An underwater camera housing hangs below a boat's hull, and this piece joins the two.

Let the housing's top face be zero and up positive. That face is 72 mm across, with four M4 threads 9.5 mm deep on a 30 mm radius, at 45° to the boat's axis; the screws are M4 × 12. At its centre stands a cable gland 17.5 mm across and 23 mm high. A 4.5 mm cable rises from it and must leave straight aft, 37.7 mm up.

The hull's underside is at 49 mm, with M5 threads at ±24 mm across and ±45 mm along. Those screws are 12 mm long with 10 mm washers 1 mm thick, and need 6 mm of thread.

The housing is screwed on at the bench, and the whole is then fitted from below. Driftwood may push the housing aft with 150 N, 26 mm below zero. The space round the gland may flood, but must drain. 50 a year, for fresh and salt water.

I make it a hollow elliptical column, 32 mm wide and 68 mm long, with its length along the boat for strength and low drag. The room inside is 27.6 × 58 mm, which clears the gland. The knock bends the column by 150 × 68 = 10.2 N m just under the top flange. That is about 2 MPa, counting the 7 mm cable hole in the aft wall.

A 72 mm disc, 4 mm thick, sits on the housing. Its M4 screws stand beside the column, right under the hull flange, so that flange has four 6 mm holes through which the key reaches them.

The hull flange is 68 × 112 mm and 7 mm thick for stiffness. Round the M5 screws it is recessed from below to 4 mm, which sinks the washers and keeps enough thread engaged.

A 4 mm cross hole drains the inside to 8 mm; tilting the boat empties the rest. Sintered PA12 makes it one piece, and the powder leaves by the open ends.

The part in CadQuery (millimetres):

```python
"""Pod stem."""

import cadquery as cq

BOTTOM_Z = 170
STRUT_BOLTS = (48, 90)
STRUT_WALL = 2.2
STRUT_FLANGE_T = 4
DOME_R = 30
DOME_SKIRT = 30  # the straight part of the camera's clear dome, which hangs under the housing
DOME_CLEAR = 20  # from the boat's lowest point up to the dome's
POD_Z = DOME_CLEAR + DOME_R + DOME_SKIRT
POD_TOP_D = 72
POD_TOP = 41
STEM_BOLT_R, STEM_FOIL, STEM_FLANGE, STEM_FLANGE_T = 30, (32, 68), (68, 112), 7
STEM_H = BOTTOM_Z - POD_Z - POD_TOP
STEM_CABLE_Z, STEM_CABLE_HOLE, DRAIN_D = 37.7, 7, 4
CLEAR = {2.2: 2.4, 2.5: 2.7, 2.9: 3.2, 3: 3.4, 4: 4.5, 5: 5.5}
WASHER = {4: (4.3, 9, 0.8), 5: (5.3, 10, 1), 6: (6.4, 12, 1.6)}


def foil(thickness, chord):
    """An elliptical column of the stem's height, with its chord along Y."""
    return cq.Workplane("XY").ellipse(chord / 2, thickness / 2, rotation_angle=90).extrude(STEM_H)


def hull_flange(top):
    """The flange by which the stem hangs under the hull; top is the height of its upper face."""
    return (
        cq.Workplane("XY", origin=(0, 0, top - STEM_FLANGE_T))
        .box(*STEM_FLANGE, STEM_FLANGE_T, centered=(True, True, False))
        .edges("|Z")
        .fillet(12)
        .faces("<Z")
        .workplane()
        .rarray(*STRUT_BOLTS, 2, 2)
        .cboreHole(CLEAR[5], WASHER[5][1] + 1, STEM_FLANGE_T - STRUT_FLANGE_T)
        .faces("<Z")
        .workplane()
        .polarArray(STEM_BOLT_R, 45, 360, 4)
        .hole(6)
    )


pod_flange = (
    cq.Workplane("XY")
    .circle(POD_TOP_D / 2)
    .extrude(STRUT_FLANGE_T)
    .faces(">Z")
    .workplane()
    .polarArray(STEM_BOLT_R, 45, 360, 4)
    .hole(CLEAR[4])
)

cable_hole = (
    cq.Workplane("XZ")
    .center(0, STEM_CABLE_Z)
    .circle(STEM_CABLE_HOLE / 2)
    .extrude(-STEM_FOIL[1])
)
drain = cq.Workplane("YZ").center(0, 10).circle(DRAIN_D / 2).extrude(STEM_FOIL[0], both=True)

stem = (
    pod_flange
    .union(foil(*STEM_FOIL))
    .union(hull_flange(STEM_H))
    .cut(foil(STEM_FOIL[0] - 2 * STRUT_WALL, STEM_FOIL[1] - 10))
    .cut(cable_hole)
    .cut(drain)
)

result = stem
```
